When a turbine trips, a deflector swings into its water jet. We need the inboard support for the deflector's shaft, inside the wet casing.

Take the shaft's axis as datum; it lies 120 mm below the jet's axis and square to it. The support holds a bronze bush, 50 mm outside and 25 mm long, with a ring groove at mid-length. The bush occupies 75 to 100 mm to one side of the jet. The casing's front wall, of steel plate, has its inner face 177 mm upstream of the datum.

Between them hangs the nozzle's barrel, 284 mm in diameter about the jet's axis. It ends 40 mm upstream of the datum.

The jet pushes with 10.9 kN. The next bush is centred 140.5 mm on the jet's other side, so this one takes 10.9 × 140.5 / 228 = 6.7 kN. Both must line up after the casing has been welded and stress-relieved. Yearly need: 40.

The support must reach 177 mm from the front wall, under the barrel, and hold 6.7 kN at its end. A single piece of S235 plate does that. It is cut to outline and welded on edge to the wall, so the load bends it in its stiff direction.

The plate is 25 mm thick, the bush's full length. At the wall it is 72 mm deep. If all the load acts vertically, the root sees 6,700 × 177 / (25 × 72² / 6) = 55 MPa, which S235 carries easily.

The eye reaches 38 mm from the axis, so it ends 2 mm before the barrel begins. From there the arm's top edge drops to 18 mm below the axis and clears the barrel by 15 mm.

The 50 mm bore is machined after welding and stress relief, in line with the bushes opposite. An M6 hole through the eye takes a set screw, whose tip stands in the bush's groove and keeps it from creeping out.

The part in CadQuery (millimetres):

```python
"""Deflector stay."""

import cadquery as cq

STOCK = 3
WALL = 12
FLANGE_T = 26
HOLDER_T = 14
RING_T = 26
RING_S = -FLANGE_T - HOLDER_T
CORNER_S = RING_S - RING_T
BUSH_D = 50
BUSH_GROOVE_D = 47
BUSH_SCREW_L = 12
PIVOT = (-255, -120)
PIVOT_BUSH_L = 25
STAY_SCREW = (-BUSH_GROOVE_D / 2 - BUSH_SCREW_L, 0, PIVOT_BUSH_L / 2)


wall = CORNER_S - WALL - PIVOT[0]
stay = (  # reaches under the barrel from the front wall
    cq.Workplane("XY")
    .polyline([(-38, 38), (-38, -30), (50, -90), (wall, -90), (wall, -18), (38, -18), (38, 38)])
    .close()
    .extrude(PIVOT_BUSH_L)
    .edges("|Z").edges("<X or >Y").fillet(36)
    .edges(cq.selectors.NearestToPointSelector((50, -90, PIVOT_BUSH_L / 2))).fillet(40)
    .edges(cq.selectors.NearestToPointSelector((38, -18, PIVOT_BUSH_L / 2))).fillet(10)
)
stay = stay.cut(cq.Workplane("XY").circle(BUSH_D / 2).extrude(PIVOT_BUSH_L))

screw = (
    cq.Workplane("YZ", origin=STAY_SCREW)
    .workplane(offset=-STOCK)
    .circle(6 / 2)
    .extrude(STOCK + BUSH_SCREW_L)
)
stay = stay.cut(screw)

result = stay
```
